Three outriggers and one tool arm of a robot swing on 16 mm pins, each in a fork 64 mm wide inside, and all four use this part as the eye. Two flanged bushes go into each eye, one from either end: 18 mm outside, 17 mm long in all, with a flange 24 mm across and 1 mm thick. On an outrigger the eye joins two 3 mm aluminium side plates, 50 mm apart inside; on the tool arm, two 4 mm plates 22 mm apart. An outrigger loads its pin with 15 kN, evenly on both sides. Yearly need: 120.

One length serves both forks. At 61.2 mm, plus two 1 mm flanges, the eye leaves 0.8 mm of play in the 64 mm gap, and on the outrigger it stands 2.6 mm proud of each side plate, enough for a fillet weld.

The bushes' flanges need at least 24 mm to bear on. I go to 28 mm because of the thin plates: 7.5 kN on 3 x 28 mm is 89 MPa before the weld helps, and a 24 mm eye would raise that to 104, near the 110 or so at which welded 6061 yields. The wall round the bushes is 5 mm.

It is turned from 6061 bar, which welds to the plates. Welding pulls the bore out of round, so the 18 mm seat is reamed afterwards, right through in one pass, and both bushes line up. For that the bore is turned to 17.5 mm: at its full 18 mm the reamer would have nothing to cut where the weld has pulled it wide, and a bush would sit loose there. Of the 0.5 mm chamfers at the bore's mouths, reaming leaves 0.25 mm to lead the bushes in. The outer edges are broken by 0.5 mm to start into the plates' holes.

CAD program (build123d, mm):

```python
"""Pivot boss."""

from build123d import *

BREAK = 0.5  # lead-in chamfers
BOSS_D = 28
BOSS_L = 61.2
REAMING = 0.5  # left in the bore, which is reamed to 18 after welding


def turned(steps, sharp=()):
    """Revolves a half section of (diameter, z) corners, counter-clockwise, and breaks its square edges, those at the bore's mouths too."""
    corners = [Vector(d / 2, z) for d, z in steps]
    outline = []
    for k, corner in enumerate(corners):
        before, after = corner - corners[k - 1], corners[(k + 1) % len(corners)] - corner
        if corner.X and k not in sharp and before.normalized().cross(after.normalized()).Z > 0.99 and min(before.length, after.length) > 2 * BREAK:
            outline += [corner - before.normalized() * BREAK, corner + after.normalized() * BREAK]
        else:
            outline.append(corner)
    revolve(Face(Wire.make_polygon([(p.X, 0, p.Y) for p in outline])), Axis.Z)


d = BOSS_D
length = BOSS_L
pin = 16

with BuildPart() as piece:
    turned([(pin + 2 - REAMING, -length / 2), (d, -length / 2), (d, length / 2), (pin + 2 - REAMING, length / 2)])

result = piece.part
```
